- Keeps a clamp's metal bosses and screw off the edge of a hole in toughened glass.
- The hole is 20 mm across and may lie 1.5 mm off the boss's axis in any direction.
- The bosses are 13 mm across. They enter from both sides and do not meet.
- The pane is 10 mm thick, 9.7 mm at its thinnest, or 12 mm. Flat gaskets with 14.6 mm holes cover both of its faces, and they alone must take the clamping force.
- When the fitting is packed without glass, this part stops the two clamp plates from closing further.
- Four go in each fitting: 80,000 a year.

Length comes first. At 9.6 mm the bush is just shorter than the thinnest pane, so the gaskets are squeezed on glass and not on plastic. Without glass, its ends meet the gaskets round their 14.6 mm holes and hold the plates apart.

The rest is sharing out play. An 18.2 mm outside leaves 0.9 mm in the glass hole, and a 15.2 mm bore leaves 1.1 mm round the boss. Together the hole may lie 2.0 mm off, against the 1.5 mm asked, before anything is pinched.

That leaves a wall of 1.4 mm, which PA6 fills easily in injection moulding. It is tough, and softer than glass. Outside and bore both taper by 0.5° in the same direction, so the wall stays even and the bush leaves the mould.

The model, in FreeCAD:

```python
"""Bush."""

import math

import FreeCAD as App
import Part
from FreeCAD import Vector

SLOT = 9.6  # shut on the bushes, so that the thinnest glass squeezes the gaskets
BUSH_D, BUSH_BORE, BUSH_DRAFT = 18.2, 15.2, 0.5  # with play inside and outside, so that each glass hole may lie 2 mm off

draft = SLOT * math.tan(math.radians(BUSH_DRAFT))

# both walls narrow towards the top
outside = Part.makeCone(BUSH_D / 2, BUSH_D / 2 - draft, SLOT)
bore = Part.makeCone(BUSH_BORE / 2 + draft, BUSH_BORE / 2, SLOT)
result = outside.cut(bore)

Part.show(result)
```
